All cables and air lines enter a robot through one removable panel at the back of its base. Measure from the panel's centre, x across and y up.

The base offers a milled seat of 138 × 130 mm round an opening of 102 × 108 mm. M4 threads lie at (±62, ±58) and (±62, 0). A 1 mm rubber gasket goes between.

To be carried:
- two size 6B sockets: body 34 × 46 mm, flange 43 × 80 mm, four M4 screws at 32 × 70 mm, fitted and removed from outside
- two M12 bulkhead air unions, 19 mm across flats
- one M4 earth screw on the inside

People push and pull the plugs by hand, and slurry may splash the outside. The wiring is built onto the panel on the bench. 300 a year.

Plug forces and earthing both favour steel. I laser cut the panel from 4 mm S235, drill and tap it, and zinc plate it. At 4 mm the M4 threads have nearly six turns in the plate itself, so the sockets unscrew from outside with no nuts to hold behind.

The panel is 136 × 128 mm with 5 mm corners, just inside the milled seat. Six 4.5 mm holes match the base's threads.

The sockets stand side by side at x = ±26, y = 10. Their flanges are then 9 mm apart. The 35 × 48 mm openings leave 0.5 and 1 mm round the socket bodies. The air unions sit below at x = ±20, y = −42, in 12.2 mm holes; their hexagons clear the socket flanges by at least 1 mm, however they are turned. The earth thread lies between them. All of these openings fall inside the base's opening, so nothing behind the panel meets the casting.

The part in OpenSCAD (millimetres):

```openscad
// Connector panel.

$fn = 96;

CLEAR = 4.5;  // M4 clearance
TAP = 4;      // M4 thread

function corners(w, h, x = 0, y = 0) =
    [for (c = [[1, 1], [-1, 1], [-1, -1], [1, -1]]) [x + c[0] * w / 2, y + c[1] * h / 2]];

PANEL_W = 136;
PANEL_H = 128;
PANEL_T = 4;
PANEL_BOLTS = concat(corners(124, 116), [[62, 0], [-62, 0]]);
SOCKET_SPOTS = [[-26, 10], [26, 10]];  // size 6B housings
SOCKET_BOLTS = corners(32, 70);
AIR_INLETS = [[-20, -42], [20, -42]];
EARTH_SCREW = [0, -42];
UNION_HOLE = 12.2;
corner = 5;

module oblong(w, h, r) {
    offset(r = r) square([w - 2 * r, h - 2 * r], center = true);
}

module discs(d, spots) {
    for (spot = spots) translate(spot) circle(d = d);
}

linear_extrude(height = PANEL_T)
    difference() {
        oblong(PANEL_W, PANEL_H, corner);
        discs(CLEAR, PANEL_BOLTS);

        for (spot = SOCKET_SPOTS) translate(spot) {
            oblong(35, 48, 2);
            // socket screws
            discs(TAP, SOCKET_BOLTS);
        }
        discs(UNION_HOLE, AIR_INLETS);

        // earth screw
        discs(TAP, [EARTH_SCREW]);
    }
```
